- Closes one side of the open rear end of a truck's body shell, next to a lift linkage that moves up and down through the middle.
- Datum: floor z = 0, centre line y = 0; the panel stands across the truck at the shell's rear edge.
- Shell's inner face: upright at y = 367 up to z = 429, then leaning in by 25 degrees with a knee of 197 radius, to a flat roof at z = 715 with a corner of 37 radius.
- Moving screw heads on the linkage reach y = 210 at this plane.
- A moving lug, at y = 280 to 305, rises to z = 246 here.
- No load beyond a hand pushing on it.
- Two per truck, 600 a year.

Only a hand ever loads this panel, so it is flat 1.9 mm DC01, laser-cut with no bends and welded inside the shell's edge.

The outer edge copies the shell's inner face, knee and roof corner included, so the weld has no gap to fill. The other two edges come from what moves. The inner edge stands at y = 212, which leaves about 2 mm beside the passing screw heads. The lower edge is at z = 265, some 19 mm above the lug at the top of its travel.

It could stop further out and clear the screws by more, but every millimetre there opens the body beside the linkage, which is what the panel is meant to close.

The part in FreeCAD (millimetres):

```python
"""Rear panel."""

import math
import FreeCAD as App
import Part
from FreeCAD import Vector

T2 = 1.9
T3 = 3.04
BODY_Y = 370
BODY_TOP = 718
KNEE_Z, KNEE_R, LEAN, SHOULDER_R = 430, 200, 25, 37
SHOULDER_Y = BODY_Y - (BODY_TOP - KNEE_Z) * math.tan(math.radians(LEAN))
REAR_PANEL_Y, REAR_PANEL_Z = 212, 265


def point(y, z):
    return Vector(-T2 / 2, y, z)


def on_arc(centre, radius, angle):
    return centre + Vector(0, math.cos(angle), math.sin(angle)) * radius


lean = math.radians(LEAN)

# The knee and shoulder arcs share their centres with the body's outside
knee = point(BODY_Y - KNEE_R, KNEE_Z - KNEE_R * math.tan(lean / 2))
knee_r = KNEE_R - T3
outer_r = SHOULDER_R + T3
shoulder = point(SHOULDER_Y - outer_r * math.tan((math.pi / 2 - lean) / 2), BODY_TOP - outer_r)

# The panel's straight inner edge meets the shoulder arc just before its crown
end = math.acos((REAR_PANEL_Y - shoulder.y) / SHOULDER_R)

low_inner = point(REAR_PANEL_Y, REAR_PANEL_Z)
low_outer = point(BODY_Y - T3, REAR_PANEL_Z)
knee_start = on_arc(knee, knee_r, 0)
knee_mid = on_arc(knee, knee_r, lean / 2)
knee_end = on_arc(knee, knee_r, lean)
shoulder_start = on_arc(shoulder, SHOULDER_R, lean)
shoulder_mid = on_arc(shoulder, SHOULDER_R, (lean + end) / 2)
shoulder_end = on_arc(shoulder, SHOULDER_R, end)

profile = Part.Wire([
    Part.LineSegment(low_inner, low_outer).toShape(),
    Part.LineSegment(low_outer, knee_start).toShape(),
    Part.Arc(knee_start, knee_mid, knee_end).toShape(),
    Part.LineSegment(knee_end, shoulder_start).toShape(),
    Part.Arc(shoulder_start, shoulder_mid, shoulder_end).toShape(),
    Part.LineSegment(shoulder_end, low_inner).toShape(),
])
panel = Part.Face(profile).extrude(Vector(T2, 0, 0))

result = panel
Part.show(result)
```
